Two batteries slide into a case under a drone, and a door keeps them in. Datum: the case's mouth, at the middle of its bottom edge.

- Mouth: 160 mm wide. From 80 mm up, three 12 mm tubes stick out of it.
- Batteries: 70 x 70 mm, 1.7 kg each, centred at x = ±39 mm, undersides 6.5 mm up, ends 3 mm inside the mouth. Foam pads of 60 x 40 x 10 mm between them and the door are to be squeezed by a quarter.
- Leads, 5 mm thick, leave at x = ±40 and ±48 mm, 69.5 mm up.
- The case has two M4 threads, 6 mm deep, at x = 0, 19 and 60 mm up. Under each battery is an open channel from x = 16 to 44.5 mm, 3 to 6.5 mm up.
- Opened in the field without tools; nothing may drop off.
- Load: 50 N from each battery.
- 20 a year.

I let the lower edge slot in, and screw only the middle. Two lugs, 26 mm wide and 6 mm deep, enter the channels under the batteries. They are straight, so they place the door but don't hold it against a push from inside. Two thumb screws take all of that: 100 N, or about 50 N each, which is little for M4.

The door is sintered PA12, 160 by 79 mm, just under the tubes. Its face is 3 mm thick, with a 4.5 mm rim on three sides of a pocket for each pad. With the 3 mm in the mouth, a pad has 7.5 mm and is squeezed by a quarter. Notches 22 mm wide let the leads out.

Each half hangs out from the screws. A flat 3 mm face would bend by about 3 mm under 50 N at 39 mm. Three ribs, 9 mm high, bring that to 0.2 mm.

The screws stay in the door. Each boss has a 7.6 mm bore, 7 mm deep, where a retaining washer on the screw can draw back by 6.2 mm. That just frees the 6 mm of thread.

CAD program (OpenSCAD, mm):

```openscad
// Pack door. The origin is the brief's datum; y is up (heights are named Z in the constants), and z points out of the case.

$fn = 96;

eps = 0.01;
SIDES = [-1, 1];
M4_CLEAR = 4.5;
GAP = 0.3;  // play of printed pieces
CASE_W = 160;
CASE_WALL = 3;
CASE_WEB = 8;
PACK_W = 70;
PACK_H = 70;
PACK_LEAD_X = 44;
PACK_LEAD_Z = 66.5;
SWELL = 4;
BAY_W = PACK_W + SWELL;
BAY_H = PACK_H + SWELL;
BAY_FLOOR = 6.5;
BAY_X = (CASE_WEB + BAY_W) / 2;
GUTTER_X = 30;
DOOR_T = 3;
DOOR_H = 79;
DOOR_RIM = 4.5;
DOOR_RIB_ZS = [3, 36, 43];
DOOR_RIB_H = 9;
DOOR_LUG = [26, 6];
DOOR_SCREW_ZS = [19, 60];
DOOR_BOSS_D = 12;
DOOR_SEAT = 9.5;
KEEPER_D = 7;
KEEPER_ROOM = 7;

module rounded_rectangle(w, h, r) {
    offset(r = r) square([w - 2 * r, h - 2 * r], center = true);
}

module slot(length, width) {
    hull()
        for (s = SIDES)
            translate([s * (length - width) / 2, 0]) circle(d = width);
}

// block from z = -h up into the door, chamfered around its low end
module lug(w, d, h, c) {
    hull() {
        translate([-w / 2, -d / 2, c - h]) cube([w, d, h - c + eps]);
        translate([c - w / 2, c - d / 2, -h]) cube([w - 2 * c, d - 2 * c, h]);
    }
}

module panel() {
    difference() {
        linear_extrude(DOOR_RIM + DOOR_T)
            difference() {
                translate([0, DOOR_H / 2]) rounded_rectangle(CASE_W, DOOR_H, 3);
                for (s = SIDES)  // notches for the packs' leads
                    translate([s * PACK_LEAD_X, DOOR_H])
                        rounded_rectangle(22, 2 * (DOOR_H - PACK_LEAD_Z + 4), 4);
            }
        for (s = SIDES)  // room for the pads
            translate([s * BAY_X - BAY_W / 2, BAY_FLOOR, -eps])
                cube([BAY_W, BAY_H, DOOR_RIM + eps]);
    }
}

difference() {
    union() {
        for (s = SIDES)  // lugs that find the gutters under the packs
            translate([s * GUTTER_X, (CASE_WALL + BAY_FLOOR) / 2, 0])
                lug(DOOR_LUG[0], BAY_FLOOR - CASE_WALL - 2 * GAP, DOOR_LUG[1], 0.8);
        panel();
        for (z = DOOR_RIB_ZS)  // stiffening ribs
            translate([0, z, DOOR_RIM + DOOR_T - eps])
                linear_extrude(DOOR_RIB_H + eps) slot(CASE_W - 10, DOOR_T);
        for (z = DOOR_SCREW_ZS)  // bosses, with room for a screw's keeper to draw back
            translate([0, z, 0]) cylinder(d = DOOR_BOSS_D, h = DOOR_SEAT);
    }
    for (z = DOOR_SCREW_ZS)
        translate([0, z, -eps]) {
            cylinder(d = M4_CLEAR, h = DOOR_SEAT + 2 * eps);
            cylinder(r = KEEPER_D / 2 + GAP, h = KEEPER_ROOM + eps);
        }
}
```
